- Holds the lower end of a robot's cable chain clear of the connectors on its foot.
- Datum: a point on the connector panel's face; x sideways, y up the panel, z out of it. Two M6 threads in the panel at (12, -9) and (12, 19).
- The chain's end clamp needs a flat face at x = 40, looking toward -x, centred on y 74, z 179. Two M6 screws hold it, 26 mm to either side of that centre along y.
- Three lines of 14, 8 and 7 mm pass through there, evenly spaced on a 46 mm circle, the largest toward the panel, the 8 mm one at the lower y and the 7 mm one at the higher. Each has a collar 1.2 mm thick.
- Keep clear of a 26 mm push button at (62, -5), a 26 mm plug at (8, -42), and a power plug that ends at x = -18.
- The chain may snag and pull with 100 N in any direction.
- Yearly need: 1,000.

A foot on the panel and a face square to it make an angle, so one laser-cut blank with a single bend does the job. The bad pull is sideways, across the leaf: 100 N x 179 mm = 18 N m at the foot. With 6.35 mm of S355, 54 mm wide, that gives about 65 MPa across the two screw holes. The inside radius of 11 mm is 1.7 times the thickness, so the outer skin doesn't crack.

The leaf stands at x 40 to 46.35, which leaves 2.6 mm beside the button's collar. It goes straight up past the plugs, then slants over to a round eye of 80 mm. The eye has holes of 17, 11 and 10 mm for the lines with their collars, and two of 6.6 mm for the clamp. All the eye's holes are cut in the flat, before the bend.

The model, in CadQuery:

```python
"""Chain post."""

import math
import cadquery as cq

CLEAR = {3: 3.4, 4: 4.5, 5: 5.5, 6: 6.6, 8: 9, 10: 11, 16: 18}
THICK_PLATE = 6.35


def polar(r, angle, x=0, y=0):
    return x + r * math.cos(math.radians(angle)), y + r * math.sin(math.radians(angle))


def circle_of(d, count, start=0, x=0):
    return [polar(d / 2, start + 360 * k / count, x) for k in range(count)]


def flipped(points):
    return [(x, -y) for x, y in points]


POST_SCREWS, POST_X, POST_WIDTH, POST_EYE = [(12, -9), (12, 19)], 40, (-22, 32), (74, 179)
CLAMP_SCREWS, CHAIN_LINE_AT, CHAIN_LINE_D = [(-26, 0), (26, 0)], circle_of(46, 3, 90), (14, 8, 7)  # welding cable, gas hose, control cable
LINE_COLLAR = 1.5  # room round each line for the clamp's collar
POST_TOE, POST_KNEE, POST_RADIUS = 0, 22, 11


def chain_post_leaf():
    """The upright leaf: x up the connector plate, y out of it."""
    (low, high), (x, y) = POST_WIDTH, POST_EYE
    leaf = (
        cq.Workplane("YZ", origin=(POST_X, 0, 0))
        .polyline([(low, POST_KNEE), (high, POST_KNEE), (high, 102), (x + 18, y - 18), (x - 18, y + 18), (low, 124)])
        .close()
        .extrude(THICK_PLATE)
        .center(x, y)
        .circle(40)
        .extrude(THICK_PLATE)
    )
    for at, size in zip(flipped(CHAIN_LINE_AT), CHAIN_LINE_D):
        leaf = leaf.pushPoints([at]).circle(size / 2 + LINE_COLLAR).cutThruAll()
    return leaf.pushPoints(CLAMP_SCREWS).circle(CLEAR[6] / 2).cutThruAll()


def bent_foot():
    """The foot on the plate and its bend up to the leaf."""
    low, high = POST_WIDTH
    back = POST_X + THICK_PLATE
    bend = POST_X - POST_RADIUS
    rise = THICK_PLATE + POST_RADIUS
    return (
        cq.Workplane("XZ", origin=(0, high, 0))
        .moveTo(POST_TOE, 0)
        .lineTo(bend, 0)
        .tangentArcPoint((back, rise), relative=False)
        .lineTo(back, POST_KNEE)
        .lineTo(POST_X, POST_KNEE)
        .lineTo(POST_X, rise)
        .tangentArcPoint((bend, THICK_PLATE), relative=False)
        .lineTo(POST_TOE, THICK_PLATE)
        .close()
        .extrude(high - low)
    )


screws = cq.Workplane("XY").pushPoints(POST_SCREWS).circle(CLEAR[6] / 2).extrude(THICK_PLATE)

result = bent_foot().union(chain_post_leaf()).cut(screws)
```
